A stepper motor turns a bottle rack through one pair of gears; this is the small gear on the motor's shaft. Datum: top face of the motor's mounting plate, on the shaft's axis, heights upward.

1. Shaft: 5 mm, ending at 15.7 mm, with a flat 0.5 mm deep from 0.7 mm up to the tip.
2. Mating gear: acetal, 100 teeth, module 1, 20° pressure angle, axis 60 mm away, teeth from 6.7 to 16.7 mm.
3. The rack's floor turns at 16.7 mm and must not be touched.
4. Torque on the shaft is up to 0.3 N m, both ways, at 75 rpm.
5. The gear must come off the shaft for service.
6. It runs dry, indoors. Make one a year.

Centres of 60 mm with a 100-tooth, module 1 gear leave 20 teeth for the pinion. It is turned and hobbed from aluminium, which runs dry against acetal. The tooth force is 0.3 / 0.010 = 30 N; over 8.5 mm of face that is about 30 / (8.5 × 0.32) = 11 MPa at the root. The teeth are thinned by 0.1 mm for backlash.

The piece is 15 mm long and ends level with the shaft's tip, 1 mm below the rack. A 6.5 mm hub below the teeth takes an M3 set screw on the shaft's flat, with 5 mm of thread.

The hub is 15 mm across for two reasons. It lies below the 17.5 mm root diameter, so the hob can run out over it. And the big gear's tips come within 9 mm of the axis, which leaves 1.5 mm where the two overlap in height.

The model, in CadQuery:

```python
"""Pinion. Its origin is on the shaft's axis at the hub's lower end, 0.7 mm above the top of the motor's mounting plate; z is up."""

from math import acos, cos, degrees, pi, radians, sin, tan
import cadquery as cq

MODULE = 1
PINION_TEETH = 20
BACKLASH = 0.1
PINION_HUB_D = 15
PINION_HUB_L = 6.5
PINION_L = 15
PINION_BORE = 5


def polar(r, angle):
    return r * cos(radians(angle)), r * sin(radians(angle))


def gear_outline(plane, teeth):
    """Involute teeth of 20 degrees, one of them on +x."""
    pitch_r = MODULE * teeth / 2
    base_r, tip_r, root_r = pitch_r * cos(radians(20)), pitch_r + MODULE, pitch_r - 1.25 * MODULE
    involute = lambda r: tan(acos(min(base_r / r, 1))) - acos(min(base_r / r, 1))
    half = lambda r: degrees((pi * MODULE / 2 - BACKLASH) / (2 * pitch_r) + involute(pitch_r) - involute(r))
    step = 360 / teeth
    outline = plane.moveTo(*polar(root_r, half(root_r) - step))
    for k in range(teeth):
        mid = k * step
        outline = (
            outline.lineTo(*polar(root_r, mid - half(root_r)))
            .threePointArc(polar(pitch_r, mid - half(pitch_r)), polar(tip_r, mid - half(tip_r)))
            .lineTo(*polar(tip_r, mid + half(tip_r)))
            .threePointArc(polar(pitch_r, mid + half(pitch_r)), polar(root_r, mid + half(root_r)))
        )
    return outline.close()


gear = gear_outline(cq.Workplane("XY", origin=(0, 0, PINION_HUB_L)), PINION_TEETH).extrude(PINION_L - PINION_HUB_L)
hub = cq.Workplane("XY").circle(PINION_HUB_D / 2).extrude(PINION_HUB_L)
shaft_bore = cq.Workplane("XY").circle((PINION_BORE + 0.02) / 2).extrude(PINION_L)
screw_bore = cq.Workplane("YZ", origin=(0, 0, PINION_HUB_L / 2)).circle(3 / 2).extrude(PINION_HUB_D)

result = gear.union(hub).cut(shaft_bore).cut(screw_bore)
```
